A small servo changes gear in a radio-controlled crawler by way of this part, which slides 5 mm rearward from low gear to high. Let y point rearward, and y = 0 be the middle of the shift ring's groove in low gear, on the axis of two 4.2 mm guide bores that run from y = -13.2 to -9.0 and from 14.8 to 19.0: the ring turns about a parallel axis 17 mm to the crawler's left, with a groove 2.1 mm wide and 10.6 mm across at its floor, and the servo's upright 2 mm pin comes down to the guide axis at y = -49.6, swinging 0.5 mm sideways as it moves. The pin can push with 28 N when the servo stalls, the ring rubs at up to 3,250 rpm in grease, and 5,000 are needed each year.

Rod and fork are one piece, so there is no pin or clamp between them to work loose. It is metal injection moulded in 16MnCr5 and case-hardened, because the ring rubs on the fork whenever it is pushed.

The rod is 4 mm thick and 71.5 mm long. It runs in both guide bores at either end of the travel. If the ring resists with 28 N at 17 mm, the rod tilts against guides about 28 mm apart with only 17 N, so it does not jam easily.

The blade is 1.9 mm thick, which leaves 0.1 mm on each side in the groove. Its throat is 10.8 mm wide and opens outward, so the fork slips on from the side.

For the servo's pin, the rod's upper half is cut away over 2.2 mm. The notch is open across the rod, so the pin can swing sideways. The tool parts along the rod, and one slide forms the throat.

The part in CadQuery (millimetres):

```python
"""Shift fork. Fork and rod in one; the origin is on the rod, in the middle of the blade, and the notch takes the servo's pin."""

from math import acos, cos, sin
import cadquery as cq

EDGE = 0.3  # lead-in chamfer of shafts
PLAY, HARD_PLAY = 0.05, 0.1  # running clearance, and that of pieces which are hardened as moulded
MOULD_PLAY = 0.2
GEAR_W = 6
FORK_REACH, FORK_ROD, SHIFT_TRAVEL = 17, 4, 5
GEARS_Y = -115.5
DOG_ZONE = 10
CLIP_T = 0.6
HIGH_Y = GEARS_Y + 2 * PLAY + GEAR_W + DOG_ZONE
HIGH_W = GEAR_W + CLIP_T + 2 * PLAY
GEARS_END = HIGH_Y + HIGH_W + MOULD_PLAY
DOG_Y = GEARS_Y + 2 * PLAY + GEAR_W
DOG_W = 4.95
DOG_GROOVE = (10.6, 2.1)
SHIFT_SERVO_Y = -154

FORK_Y = DOG_Y + DOG_W / 2


def shift_throat():
    """The band round two circles, open towards the tips of the fork."""
    r0, r1, length = (DOG_GROOVE[0] + 0.2) / 2, (DOG_GROOVE[0] + 1.2) / 2, 22
    angle = acos((r0 - r1) / length)
    u0, v0 = FORK_REACH + r0 * cos(angle), r0 * sin(angle)
    u1, v1 = FORK_REACH + length + r1 * cos(angle), r1 * sin(angle)
    return (
        cq.Workplane("XZ")
        .moveTo(u0, v0)
        .threePointArc((FORK_REACH - r0, 0), (u0, -v0))
        .lineTo(u1, -v1)
        .lineTo(u1, v1)
        .close()
        .extrude(2, both=True)
    )


half, notch = DOG_GROOVE[1] / 2 - HARD_PLAY, SHIFT_SERVO_Y - SHIFT_TRAVEL / 2 - FORK_Y
rod_start, rod_end = notch - 4, GEARS_END + 3.5 - FORK_Y

rod = (
    cq.Workplane("XZ", origin=(0, rod_end, 0))
    .circle(FORK_ROD / 2)
    .extrude(rod_end - rod_start)
    .faces("<Y or >Y")
    .edges()
    .chamfer(EDGE)
)

blade = (
    cq.Workplane("XZ")
    .polyline([
        (0, -1.9),
        (FORK_REACH - 5, -7.4),
        (FORK_REACH + 1.5, -7.2),
        (FORK_REACH + 1.5, 7.2),
        (FORK_REACH - 5, 7.4),
        (0, 1.9),
    ])
    .close()
    .extrude(half, both=True)
    .edges("|Y")
    .filter(lambda e: abs(e.Center().x - (FORK_REACH - 5)) < 0.01)
    .fillet(2)
)

pin_notch = cq.Workplane("XY").box(6, 2.2, 3, centered=(True, True, False)).translate((0, notch, 0))

fork = rod.union(blade).cut(shift_throat()).cut(pin_notch)

result = fork
```
